A water sensing rope ends in a small soldered board that must stay dry for good. Design the inner seal round it; a tougher skin is moulded over the seal afterwards.

- Datum: the rope's cut face, x = 0, on its axis. The 6 mm two-lobed PVC rope runs back from there, twisted left-handed with a 20 mm lay.
- Two electrodes, 1.1 mm across in polyethylene jackets, run on from x = 0 to 6 mm, centred 1.25 mm above and below the axis. Water can creep along them.
- The board is 1.6 mm thick and 5 mm wide, from x = 6 to 14 mm, with bare 0.5 mm wires soldered on both faces. Ears from x = 8.5 to 11.5 mm span 9 mm; the mould holds their tips.
- A chip resistor, 2 mm across the board, 1.25 mm along it and 0.6 mm high, sits on top at x = 12.5 mm.
- The skin's mould locates the seal by 1 mm pins from above and below, at x = 1 and 11 mm, 2.5 mm either side of centre, with tips 2.7 mm from the mid-plane.
- At least 1 mm of cover over metal; IP67; -10 to 60 C.
- 50,000 a year.

Creeping water decides the material: it must bond to the jackets and flow between them without shifting thin wires. Soft polyamide hot-melt, shot at low pressure, does this once plasma has treated the polyethylene. It surrounds each jacket for the full 6 mm and fills the 1.4 mm between them. The bond is still to be proved by immersion.

The outside is a plain 8 mm cylinder, 21 mm long. That puts 1 mm over the rope's lobes and leaves 0.5 mm of each ear outside for the mould to hold. It starts 4.5 mm back on the rope, so the cut face is buried, and runs 2.5 mm past the board. The far rim is rounded by 0.8 mm.

Eight seats take the later pins. They are about 0.4 mm deep at their centres, enough to stop the slug sliding lengthwise. The nearest metal is the resistor, with about 1.8 mm of hot-melt between it and a seat.

CAD program (FreeCAD, mm):

```python
"""End premould. Here x starts 14 mm back along the rope from its cut face, so the brief's x = 0 is x = 14."""

import math

import FreeCAD as App
import Part
from FreeCAD import Vector

ROPE_D, LOBE_D, LAY = 6, 3.6, 20
LOBE_AT = (ROPE_D - LOBE_D) / 2
ELECTRODE_D, ELECTRODE_AT = 1.1, 1.25
WIRE_D = 0.5  # the electrode's 24 AWG core, its seven strands as one wire
BARREL_D, END_L = 11, 32
NECK_L = 8
PIT_D, PIT_PITCH, PIT_SPAN = 1, 10, 5  # left by the pins that centre the premould
EDGE_R = 0.4
COVER = 1.5
PREMOULD_D, PREMOULD_X = BARREL_D - 2 * COVER, NECK_L + COVER
SEAT_Z = 2.7  # the floors of the premould's seats for those pins
CARRIER_X = 14  # the rope runs back from here, where one electrode lies above the other
WATER_BLOCK = 6  # each electrode's jacket runs free so far, plasma-treated, with hot-melt bonded all round it
BOARD_X, BOARD_L, BOARD_W, BOARD_T, BOARD_R = CARRIER_X + WATER_BLOCK, 8, 5, 1.6, 0.5  # a board joins the wires, one pole on each face
EAR_L, EAR_SPAN = 3, PREMOULD_D + 1  # the first mould holds the board by its ears
BARE, PAD_W = 3.5, 2
RESISTOR_AT, RESISTOR_L, RESISTOR_W, RESISTOR_H = 2.5, 2, 1.25, 0.6  # size 0805, across the end board
BOARD_MID = BOARD_X + BOARD_L / 2

ORIGIN = Vector(0, 0, 0)
X, Y, Z = Vector(1, 0, 0), Vector(0, 1, 0), Vector(0, 0, 1)


def twisted(section, length, lay=LAY):
    """A section drawn on the YZ plane, run along x with a left-hand twist."""
    helix = Part.makeHelix(lay, length, ELECTRODE_AT, 0, True).rotated(ORIGIN, Y, 90)
    return Part.Wire(helix.Edges).makePipeShell([section], True, True)


def rope_section():
    """The outline of two lobes with an electrode in each groove between them."""
    lobe_r, electrode_r = LOBE_D / 2, ELECTRODE_D / 2
    # the corner where a lobe meets an electrode, by the cosine rule about the lobe's centre
    gap = math.hypot(LOBE_AT, ELECTRODE_AT)
    angle = math.atan2(ELECTRODE_AT, -LOBE_AT) - math.acos(
        (gap**2 + lobe_r**2 - electrode_r**2) / (2 * gap * lobe_r)
    )
    y, z = LOBE_AT + lobe_r * math.cos(angle), lobe_r * math.sin(angle)
    side, top = LOBE_AT + lobe_r, ELECTRODE_AT + electrode_r
    arcs = [
        Part.Arc(Vector(0, y, z), Vector(0, side, 0), Vector(0, y, -z)),
        Part.Arc(Vector(0, y, -z), Vector(0, 0, -top), Vector(0, -y, -z)),
        Part.Arc(Vector(0, -y, -z), Vector(0, -side, 0), Vector(0, -y, z)),
        Part.Arc(Vector(0, -y, z), Vector(0, 0, top), Vector(0, y, z)),
    ]
    return Part.Wire([arc.toShape() for arc in arcs])


def make_joint(x, wire_d, wire_at):
    """A bared wire over the board, and the solder that joins it to its pad, as one"""
    outline = Part.makePolygon([
        Vector(x, -PAD_W / 2, BOARD_T / 2),
        Vector(x, PAD_W / 2, BOARD_T / 2),
        Vector(x, wire_d / 3, wire_at),
        Vector(x, -wire_d / 3, wire_at),
        Vector(x, -PAD_W / 2, BOARD_T / 2),
    ])
    solder = Part.Face(outline).extrude(X * BARE)
    wire = Part.makeCylinder(wire_d / 2, BARE, Vector(x, 0, wire_at), X)
    return solder.fuse(wire).removeSplitter()


def paddle_card():
    """A bare board that slips between the two poles."""
    board = Part.makeBox(BOARD_L, BOARD_W, BOARD_T, Vector(-BOARD_L / 2, -BOARD_W / 2, -BOARD_T / 2))
    ears = Part.makeBox(EAR_L, EAR_SPAN, BOARD_T, Vector(-EAR_L / 2, -EAR_SPAN / 2, -BOARD_T / 2))
    card = board.fuse(ears).removeSplitter()
    upright = [e for e in card.Edges if abs(e.tangentAt(e.FirstParameter).z) > 0.9]
    return card.makeFillet(BOARD_R, upright)


def make_resistor():
    return Part.makeBox(RESISTOR_W, RESISTOR_L, RESISTOR_H, Vector(-RESISTOR_W / 2, -RESISTOR_L / 2, 0))


def wiring():
    """All that is laid in the mould before the first shot."""
    rope = twisted(rope_section(), CARRIER_X).rotated(ORIGIN, Z, 180).translated(Vector(CARRIER_X, 0, 0))
    electrodes = [
        Part.makeCylinder(ELECTRODE_D / 2, WATER_BLOCK, Vector(CARRIER_X, 0, z), X)
        for z in (-ELECTRODE_AT, ELECTRODE_AT)
    ]
    joint = make_joint(BOARD_X, WIRE_D, ELECTRODE_AT)
    return rope.multiFuse(electrodes + [
        joint,
        joint.mirror(ORIGIN, Z),
        paddle_card().translated(Vector(BOARD_MID, 0, 0)),
        make_resistor().translated(Vector(BOARD_MID + RESISTOR_AT, 0, BOARD_T / 2)),
    ])


def premould_form():
    """A slug of hot-melt that seals the joints, with a seat for each pin of the second mould."""
    end = END_L - COVER
    middle = (PREMOULD_X + end) / 2
    seats = [
        Part.makeCylinder(PIT_D / 2, COVER, Vector(middle + x, y, SEAT_Z))
        for x in (-PIT_PITCH / 2, PIT_PITCH / 2)
        for y in (-PIT_SPAN / 2, PIT_SPAN / 2)
    ]
    seats += [seat.mirror(ORIGIN, Z) for seat in seats]
    slug = Part.makeCylinder(PREMOULD_D / 2, end - PREMOULD_X, Vector(PREMOULD_X, 0, 0), X)
    rim = [e for e in slug.Edges if e.BoundBox.XMin > end - 0.01]
    return slug.makeFillet(2 * EDGE_R, rim).cut(seats)


result = premould_form().cut(wiring()).removeSplitter()
Part.show(result)
```
